A spring-loaded latch locks each folding arm of a multicopter. This part is the latch's pivot.

- Positions count from the arm's centre plane. Two nylon cheeks, about 2.8 mm thick with outer faces at ±18.7 mm, have 5.0 mm holes.
- The latch straddles them. Its holes are 5.4 mm, and its outer faces lie at ±22.0 mm.
- The latch turns 14° each time an arm is folded or locked.
- Worst load: someone leans on a locked rotor with 100 N. That pulls 350 N through the latch, shared between both sides.
- It must not work loose in vibration, yet come out in the field with hand tools.
- Rinsed daily after chemical spraying.
- Quantity: 480 a year.

The load is small for steel. Each side carries 175 N over a 3.4 mm offset between latch wall and cheek, about 50 MPa in bending on a 5 mm pin. The nylon cheeks see 175 / (2.8 x 5) = 12.5 MPa, also comfortable.

The pin is specified in 420 stainless, which is strong but pits where spray residue stays in the holes despite rinsing; a rusted pin binds and is hard to draw out. Before it is made, the pin must be changed to 316 stainless, which yields at about 200 MPa, still four times the bending stress. Its 4.96 mm diameter slides into the cheeks with 0.04 mm of play; the latch's larger holes leave it free to float.

A head or a riveted end would allow removal from one side only, or not at all. Instead both ends have a groove, 4 mm in diameter and 0.75 mm wide, for a standard snap-on clip. The clips sit 44.6 mm apart, which leaves the latch about 0.6 mm of side play. Another 1.5 mm beyond each clip supports the groove, so the pin is 49 mm long. Chamfers of 0.4 mm help it through the holes.

The model, in FreeCAD:

```python
"""Latch pin."""

import FreeCAD as App
import Part
from FreeCAD import Vector

PIN_D = 5
PIN_PLAY = 0.04
CLIP_GROOVE_D, CLIP_T, PIN_END = 4, 0.7, 1.5  # DIN 6799 size 4
LATCH_W = 44.6
SIDES = (1, -1)
LATCH_GRIP = LATCH_W
grip = LATCH_GRIP

end = grip / 2 + CLIP_T + PIN_END
pin = Part.makeCylinder((PIN_D - PIN_PLAY) / 2, 2 * end, Vector(0, 0, -end))
pin = pin.makeChamfer(0.4, [e for e in pin.Edges if isinstance(e.Curve, Part.Circle)])

groove_w = CLIP_T + 0.05
for s in SIDES:
    base = Vector(0, 0, s * (grip + CLIP_T) / 2 - groove_w / 2)
    groove = Part.makeCylinder(CLIP_GROOVE_D / 2 + 2, groove_w, base)
    groove = groove.cut(Part.makeCylinder(CLIP_GROOVE_D / 2, groove_w, base))
    pin = pin.cut(groove)

result = pin
Part.show(result)
```
